The little finger of a prosthetic hand ends in two clamped halves; the gripping half is wanted, 30 a year, with no moulds. Datum: the last joint's pin, x to the tip, z out of the back.

- One chain link, 5.3 wide and 8.4 high, lies on z = 0 with its pins at x = 0 and 12.7. Its round ends reach 4.2 past them.
- The back half above is 20 wide, narrowing to 12 at x = 31. An M3 screw at x = 7.2 needs a captive nut.
- The joint must stop at 36° of bend, against the middle pad, whose face leans back 18° from the pin. That pad's last link, 8.8 across its pins, must swing free.
- The 0.8 mm closing cord enters at y = 4.8, z = −7, through a 3 × 3 mm ceramic guide, and ends here. It pulls 48 N, rarely 260 N.
- Its length must be adjustable from outside by 3 mm either way. A hollow M5 screw, 6 long, and a threaded insert, 6 × 4 mm, are available.
- Two 3 × 3 mm heat sensors must touch what is held. Their leads arrive at y = −6.1.

Adjusting the cord from outside means that it must end at the fingertip. From the guide, its 2 mm hole runs straight, then rises between x = 10 and 17.5 to the axis of the hollow screw, at y = 2.8, z = −4.1. There the pad is still deep enough to surround it.

The insert's seat opens at the tip and ends on a shoulder at x = 22. The cord therefore pulls the insert into the pad, not out of its glue. The shoulder has about 7 mm²: 7 MPa at 48 N, but 37 MPa at the rare 260 N, which is close to what PA12 bears. That case needs a test.

The sensors sit at x = 15 and 23, at y = −2 to clear the screw, flush with the face. The pad is 10 mm deep and tapers to 3 at the tip.

A cheek at the rear stops the joint at 36°. Powder printing forms the bent cord hole, which no drill could make.

The model, in CadQuery:

```python
"""Little tip pad."""

import math
import cadquery as cq

PITCH = 12.7
LOBE = 4.2
WAIST = 2.8
LINK_WIDE = 5.3
BED_PLAY = 0.25
SWING_PLAY = 0.5
BED_LEAD = (0.8, 1.8)
M3_CLEAR = 3.4
NUT_POCKET = 5.8
STOPS = (0, 36)
SEAM = 0.6
CHEEK_Y, CHEEK_HIGH, CHEEK_NOTCH = -4.75, 9, 2.5
SUNK = -4.9
ROWS = [(1, 19, 12.5, 10, 11), (8, 20, 13, 10, 12), (17, 20, 12, 10, 12), (25, 19, 9.5, 8.5, 11), (29.5, 16, 6, 6, 9), (31, 12, 3, 3, 6)]  # x, wide, back, pad, crown
SCREW_X = 7.2
SENSORS = [15, 23]
BLOCK_WALL, BLOCK_END, BLOCK_SPINE, CHEEK_LONG = 1.6, 2, 5.3, 8  # backs and pads are cored out from the seam, beside their spine and clear of their cheeks
CORD_Y, CORD_Z = 4.8, -7
CORD_HOLE = 2
EYELET_D, EYELET_LONG = 3, 3
BARREL_D = 5
BARREL_AXIS, BARREL_FLOOR, BARREL_SET, BARREL_INSERT, CORD_RISE = (2.8, -4.1), 18, 21, (6, 22), (10, 17.5)  # insert: across, from x
LOOM_D, LOOM_Y, LOOM_GROOVE = 0.6, -6.1, 1.6
SENSOR_LONG = 3
SENSOR_SEAT = 3.1
SENSOR_Y = -2
GLUE_PLAY = 0.1


def polar(r, angle):
    return cq.Vector(r * math.cos(math.radians(angle)), r * math.sin(math.radians(angle)))


def rounded(points, radius):
    """A path through the points, with its corners rounded as far as its legs allow."""
    points, edges = [cq.Vector(*p) for p in points], []
    at = points[0]
    for k in range(1, len(points) - 1):
        back, on = points[k - 1] - points[k], points[k + 1] - points[k]
        half = back.getAngle(on) / 2
        share = lambda leg, end: leg.Length * (0.9 if end else 0.49)
        leg = min(radius / math.tan(half), share(back, k == 1), share(on, k == len(points) - 2))
        a, b, r = points[k] + back.normalized() * leg, points[k] + on.normalized() * leg, leg * math.tan(half)
        crown = points[k] + (back.normalized() + on.normalized()).normalized() * (r / math.sin(half) - r)
        edges += [cq.Edge.makeLine(at, a), cq.Edge.makeThreePointArc(a, crown, b)]
        at = b
    return cq.Wire.assembleEdges([*edges, cq.Edge.makeLine(at, points[-1])])


def smooth(rows, x):
    """The row at x, on curves that pass through the rows and never overshoot them."""
    k = max(0, min(len(rows) - 2, sum(r[0] <= x for r in rows) - 1))
    rates = [[(v - u) / (b[0] - a[0]) for u, v in zip(a, b)] for a, b in zip(rows, rows[1:])]
    slopes = [rates[0], *([2 * p * q / (p + q) if p * q > 0 else 0 for p, q in zip(a, b)] for a, b in zip(rates, rates[1:])), rates[-1]]
    h = rows[k + 1][0] - rows[k][0]
    t = (x - rows[k][0]) / h
    return [(1 + 2 * t) * (1 - t) ** 2 * a + t * (1 - t) ** 2 * h * p + t * t * (3 - 2 * t) * b + t * t * (t - 1) * h * q
            for a, b, p, q in zip(rows[k], rows[k + 1], slopes[k], slopes[k + 1])]


def link_outline(grow=0.0):
    hollow = (PITCH ** 2 / 4 + WAIST ** 2 - LOBE ** 2) / (2 * (LOBE - WAIST))
    touch = cq.Vector(PITCH / 2, WAIST + hollow).normalized() * (LOBE + grow)
    return (
        cq.Workplane("XZ")
        .moveTo(touch.x, -touch.y)
        .threePointArc((-LOBE - grow, 0), (touch.x, touch.y))
        .threePointArc((PITCH / 2, WAIST + grow), (PITCH - touch.x, touch.y))
        .threePointArc((PITCH + LOBE + grow, 0), (PITCH - touch.x, -touch.y))
        .threePointArc((PITCH / 2, -WAIST - grow), (touch.x, -touch.y))
        .close()
    )


def link_bed():
    """A link's imprint, which bears on its plates' edges and flanks, with a lead-in at the seam."""
    half, (mouth, grip) = LINK_WIDE / 2, BED_LEAD
    side = [(half, -grip), (half + BED_PLAY, -mouth), (half + BED_PLAY, mouth), (half, grip)]
    return (
        cq.Workplane("YZ")
        .polyline([*side, *((-y, -z) for y, z in side)])
        .close()
        .extrude(2 * PITCH, both=True)
        .intersect(link_outline(BED_PLAY).extrude(PITCH, both=True))
        .union(link_outline().extrude(half, both=True))
    )


def swing_room(most, least=-6):
    """The room that the next link sweeps about the pin from least to most degrees."""
    r, turns = LOBE + SWING_PLAY, [least, (least + most) / 2, most]
    rim = [polar(r, 90 - least), polar(r, 90 - least) + polar(30, -least), *(polar(34, -t) for t in turns),
           polar(r, -90 - most) + polar(30, -most), polar(r, -90 - most)]
    flip = lambda p: (-p.x, p.y)
    return (
        cq.Workplane("XZ")
        .polyline([flip(p) for p in rim])
        .threePointArc(flip(polar(r, 180 - turns[1])), flip(rim[0]))
        .close()
        .extrude(-CHEEK_Y, both=True)
    )


def stop_gap(least, most):
    """What is cut from a piece so that its faces meet the next one's at least and at most degrees."""
    upper, lower = polar(22, 90 + least / 2), polar(22, most / 2 - 90)
    return (
        cq.Workplane("XZ")
        .polyline([(0, 0), (upper.x, upper.y), (-22, 22), (-22, -22), (lower.x, lower.y)])
        .close()
        .extrude(20, both=True)
        .union(cq.Workplane("XZ").circle(CHEEK_NOTCH).extrude(20))
    )


def block_section(x, wide, deep, crown):
    """Half a block's outline; the edge at the seam is broken."""
    seam, foot, top = wide / 2 - SEAM, wide / 2, crown / 2
    belly = (crown / 2 + (wide - crown) / 2 * 0.74, -(deep + SEAM) * 0.54)
    return (
        cq.Workplane("YZ", origin=(x, 0, 0))
        .moveTo(seam, 0)
        .lineTo(foot, -SEAM)
        .threePointArc(belly, (top, -deep))
        .lineTo(-top, -deep)
        .threePointArc((-belly[0], belly[1]), (-foot, -SEAM))
        .lineTo(-seam, 0)
        .close()
    )


def block_body():
    first, last = ROWS[0][0], ROWS[-1][0]
    even = [smooth(ROWS, first + (last - first) * math.sin(k * math.pi / 24)) for k in range(11)] + [ROWS[-1]]
    sections = [block_section(x, wide, pad, crown).val() for x, wide, back, pad, crown in even]
    return cq.Workplane(obj=cq.Solid.makeLoft(sections))


def cheek():
    """The thumb side of a block's end, run on past the pin."""
    x, wide, back, pad, crown = ROWS[0]
    room = cq.Workplane(origin=(0, CHEEK_Y - 20, 0)).box(120, 20, 2 * CHEEK_HIGH, centered=(True, False, True))
    return block_section(x, wide, pad, crown).extrude(-(x + 1)).intersect(room)


def block_core():
    """The pockets in a pad. A spine stays along the chain, round the spring and the screws, and a sleeve round the cord."""
    first, last = max(ROWS[0][0], 3) + BLOCK_END, ROWS[-1][0] - BLOCK_END - CHEEK_LONG
    rows = [smooth(ROWS, first + (last - first) * k / 6) for k in range(7)]
    sections = [block_section(x, wide - 2 * BLOCK_WALL, pad - BLOCK_WALL + SEAM, crown - BLOCK_WALL).val()
                for x, wide, back, pad, crown in rows]
    sleeve = CORD_Z + CORD_HOLE / 2 + BLOCK_WALL
    return (
        cq.Workplane(obj=cq.Solid.makeLoft(sections))
        .translate((0, 0, SEAM))
        .cut(cq.Workplane().box(100, 2 * BLOCK_SPINE, 40))
        .cut(cq.Workplane(origin=(0, -20, 0)).box(2 * (CHEEK_LONG + CHEEK_NOTCH), 20, 40, centered=(True, False, True)))
        .cut(cq.Workplane(origin=(0, 0, sleeve - 20)).box(100, 20, 20, centered=(True, False, False)))
        # round a tensioner
        .cut(cq.Workplane(origin=(BARREL_FLOOR - BLOCK_WALL, BLOCK_SPINE, 0)).box(50, 20, 40, centered=(False, False, True)))
    )


def sensor_place(x):
    """A thermistor's cap in the pad's face: its middle and the way outward."""
    deep = lambda at: smooth(ROWS, at)[3]
    slope = math.atan(deep(x - 0.5) - deep(x + 0.5))
    return cq.Vector(x, SENSOR_Y, -deep(x)), cq.Vector(math.sin(slope), 0, -math.cos(slope))


# the outer shape, the joint's stops and room, the chain's bed, and the through hole
least, most = STOPS
pad = (
    block_body()
    .union(cheek())
    .cut(stop_gap(least, most))
    .cut(swing_room(most, min(least, 0) - 6))
    .cut(link_bed())
    .cut(block_core())
    .cut(cq.Workplane(origin=(SCREW_X, 0, 0)).circle(M3_CLEAR / 2).extrude(20, both=True))
    .cut(cq.Workplane(origin=(SCREW_X, 0, SUNK)).polygon(6, NUT_POCKET / math.cos(math.pi / 6)).extrude(-10))
)

# the cord's hole, with the eyelet's seat at its mouth
eyelet_x = max(ROWS[0][0], round(((EYELET_D + GLUE_PLAY) / 2 - CORD_Z) * math.tan(math.radians(most / 2)), 1))
cord_way = [
    (eyelet_x + EYELET_LONG / 2, CORD_Y, CORD_Z),
    (CORD_RISE[0], CORD_Y, CORD_Z),
    (CORD_RISE[1], *BARREL_AXIS),
    (BARREL_SET, *BARREL_AXIS),
]
pad = pad.cut(cq.Workplane("YZ", origin=cord_way[0]).circle(CORD_HOLE / 2).sweep(rounded(cord_way, 6)))
pad = pad.cut(
    cq.Workplane("YZ", origin=(eyelet_x + EYELET_LONG, CORD_Y, CORD_Z))
    .circle((EYELET_D + GLUE_PLAY) / 2)
    .extrude(-3 * EYELET_LONG)
)

# the tensioner
for d, x in ((BARREL_D + GLUE_PLAY, BARREL_FLOOR), BARREL_INSERT):
    pad = pad.cut(cq.Workplane("YZ", origin=(x, *BARREL_AXIS)).circle((d + GLUE_PLAY) / 2).extrude(20))

# the thermistors and their loom
places = [sensor_place(x) for x in SENSORS]
tails = [middle - outward * SENSOR_LONG for middle, outward in places]
pad = pad.cut(
    cq.Workplane(origin=(tails[-1].x + LOOM_GROOVE / 2 - 60, LOOM_Y, -LOOM_GROOVE))
    .box(60, LOOM_GROOVE, LOOM_GROOVE, centered=(False, True, False))
)
for tail, (_, outward) in zip(tails, places):
    pad = pad.cut(
        cq.Workplane(cq.Plane(origin=tail, xDir=(0, 1, 0), normal=outward))
        .circle(SENSOR_SEAT / 2)
        .extrude(SENSOR_LONG + 1)
    )
for tail in tails:  # the lead's slot, under the chain
    high = LOOM_D - tail.z
    pad = pad.cut(
        cq.Workplane(origin=(tail.x, LOOM_Y + LOOM_D / 2, -high))
        .box(LOOM_GROOVE, SENSOR_Y - LOOM_Y + LOOM_D / 2, high, centered=(True, False, False))
    )

result = pad
```
